- Goes between a servo motor's flat body and a box-mounted connector, and lifts the connector clear of the body. Datum: the connector's axis and the body's surface.
- Body: flat, with a 22.5 mm wire port and four blind M2.5 threads on a 24.6 mm square, 4.3 mm deep. At one of the motor's two connectors, two straight grooves, 1 mm wide and 0.5 mm deep, run under this part, their middles 16 mm either side of the port's centre.
- Connector: 31 mm square flange on a 32 mm square gasket, squeezed to 1.2 mm. Below the flange a round boss, 24.1 mm across, reaches down 4 mm, and the solder tails 6.5 mm. Neither may enter the port.
- The connector's flange must sit no more than 10 mm above the body.
- Four M2.5 × 14 screws go through the connector, gasket and this part. Their heads sit 2.7 mm above the flange's underside.
- Both joints must keep out a water jet (IP65).
- 6,000 a year, two per motor.

The boss is wider than the port, so it has to end above the body. With 1.2 mm of gasket, the solder tails reach 5.3 mm into the pad; a height of 6.5 mm stops them 1.2 mm short of the body.

- The 24.6 mm bore clears the boss by 0.25 mm all round.
- The 14 mm screws then hold by 14 − 2.7 − 1.2 − 6.5 = 3.6 mm in the 4.3 mm threads.
- Underneath, a recess 29 mm across and 1.15 mm deep takes an O-ring of 1.5 mm cord, squeezed by 23%. It lies inside the four 2.9 mm screw holes, with a 1.4 mm web between, so the screws need no seals. It also ends 1 mm short of the body's grooves, so the ring seals on flat metal.
- The pad is 35.4 mm square, which leaves a flat rim round the gasket.

It is milled from 6063-T6 flat bar in two set-ups, tumbled and painted. The shape is a plain block with round cuts, so it needs no tool of its own.

CAD program (build123d, mm):

```python
"""Receptacle pad."""

from math import hypot
from build123d import *

CLEARANCE_HOLE = {2.5: 2.9, 3: 3.4, 4: 4.5}
O_DEPTH = 1.15
MOUNT_PITCH = 69.6
PAD_W, PAD_R, PAD_H, PAD_EDGE = 35.4, 2, 6.5, 0.4
PAD_BORE = 24.6
PAD_RECESS_D = 29
SHELL_PITCH = 24.6
SHELL_M = 2.5


def edges_at(part, z, within):
    """The edges that lie flat at z inside a diameter."""
    return [e for e in part.edges() if all(abs((e @ t).Z - z) < 1e-4 and hypot((e @ t).X, (e @ t).Y) < within / 2 for t in (0, 0.5, 1))]


UP = (Align.CENTER, Align.CENTER, Align.MIN)
SHELL_AT, MOUNT_AT = ([(x * pitch / 2, y * pitch / 2) for x, y in ((1, 1), (-1, 1), (-1, -1), (1, -1))] for pitch in (SHELL_PITCH, MOUNT_PITCH))

with BuildPart() as pad:
    with BuildSketch():
        RectangleRounded(PAD_W, PAD_W, PAD_R)
    extrude(amount=PAD_H)
    chamfer(pad.edges().group_by(Axis.Z)[-1], PAD_EDGE)
    Hole(PAD_BORE / 2)
    chamfer(edges_at(pad, PAD_H, PAD_RECESS_D), PAD_EDGE)
    Cylinder(PAD_RECESS_D / 2, O_DEPTH, align=UP, mode=Mode.SUBTRACT)
    with Locations(SHELL_AT):
        Hole(CLEARANCE_HOLE[SHELL_M] / 2)

result = pad.part
```
